A linear slide needs a roof that keeps dust and dropped screws off its ball screw while the carriage runs underneath. Heights are above the slide's underside, widths from its middle.
- It rests only on two end plates 475 apart, on seats at height 69. M3 screws enter them from above, 41 each side of the middle and 484.5 apart along, the first pair 5.5 from the motor plate's outer face. Between their seats the plates rise to 73.5; outside them they stand at 66.5.
- Overall length 495, so that it fits between the motor plate's outer face and a lip at the far end.
- The channel below is 108 wide.
- The carriage passes under it: 68.5 high within 23 of the middle, 64 high from 28 outward. Its two side wings have inner faces 59 from the middle.
- A flat tool plate crosses above at height 78, so nothing may reach it, screw heads included.
- Fitters take it off for greasing. The motor, beyond the motor plate, is 63 high. 1,200 a year, and other lengths later.

The cover has one section from end to end and will be wanted in other lengths, so it is extruded in 6063-T6, sawn, drilled and anodised.

It is 111 wide. That overhangs the 108 mm channel and leaves 3.5 mm to each wing. The top is at 76, 2 mm under the tool plate.

The section is stepped to follow the carriage. The middle is 2 mm thick with its underside at 74, which clears the carriage's raised centre by 5.5 mm and that of the end plates by 0.5 mm. The sides drop to the seats at 69, and the edges turn down to 66.8, still 2.8 mm above the deck and 0.3 mm above the end plates. These steps also stiffen a thin roof that has no support for 475 mm.

At the screws the metal is a little over 3 mm thick, enough to countersink M3 heads fully. Four screws hold it, so it comes off quickly. With a tool plate on, it cannot be lifted: it is drawn out endwise over the motor, which it clears by 3.8 mm, until it is past the tool plate.

The part in CadQuery (millimetres):

```python
"""Cover."""

import cadquery as cq

CLEAR = {3: 3.4, 4: 4.5, 5: 5.5}  # clearance holes
SUNK_HEAD = {3: (6.72, 2)}  # ISO 10642: head and key
BASE_L = 475
PLATE_T = 11
NECK_R = 3  # inside corners of the outline
COVER_Y, COVER_SEAT_Z, COVER_TOP, LIP_T = 55.5, 69, 76, 1.5
COVER_OUTER = [(COVER_Y, 71, 3), (34, 73, NECK_R), (31.5, COVER_TOP, 2)]
COVER_INNER = [(28, 74, 1), (33, COVER_SEAT_Z, 0.5), (51.1, COVER_SEAT_Z, 0.5), (53.3, 66.8, 0.5), (COVER_Y, 66.8, 0.5)]
COVER_GAP = 0.5  # between its sawn end and the lip
COVER_L = BASE_L + 2 * PLATE_T - LIP_T - COVER_GAP
COVER_HOLE_Y = 41
COVER_HOLE_END = 5.5
COVER_SCREW_Z = 72
COVER_HOLES = [(x, side * COVER_HOLE_Y) for x in (COVER_HOLE_END, COVER_L + COVER_GAP - COVER_HOLE_END) for side in (-1, 1)]


def both(half):
    """Corners (u, v, radius) on the +u side, followed by their mirror images."""
    return [*half, *[(-u, v, r) for u, v, r in reversed(half)]]


def outline(corners):
    """A sketch through corners (u, v, radius)."""
    points = [(u, v) for u, v, _ in corners]
    face = cq.Sketch().polygon([*points, points[0]])
    for u, v, radius in corners:
        if radius:
            face.reset().vertices(cq.selectors.NearestToPointSelector((u, v, 0))).fillet(radius)
    return face.reset()


def cover_section():
    return outline(both([*COVER_INNER, *COVER_OUTER]))


cover = (
    cq.Workplane("YZ")
    .placeSketch(cover_section())
    .extrude(COVER_L)
    .copyWorkplane(cq.Workplane("XY", origin=(0, 0, COVER_SCREW_Z + 1)))
    .pushPoints(COVER_HOLES)
    .cskHole(CLEAR[3], SUNK_HEAD[3][0] + 2, 90, depth=COVER_TOP - COVER_SEAT_Z)
)

result = cover
```
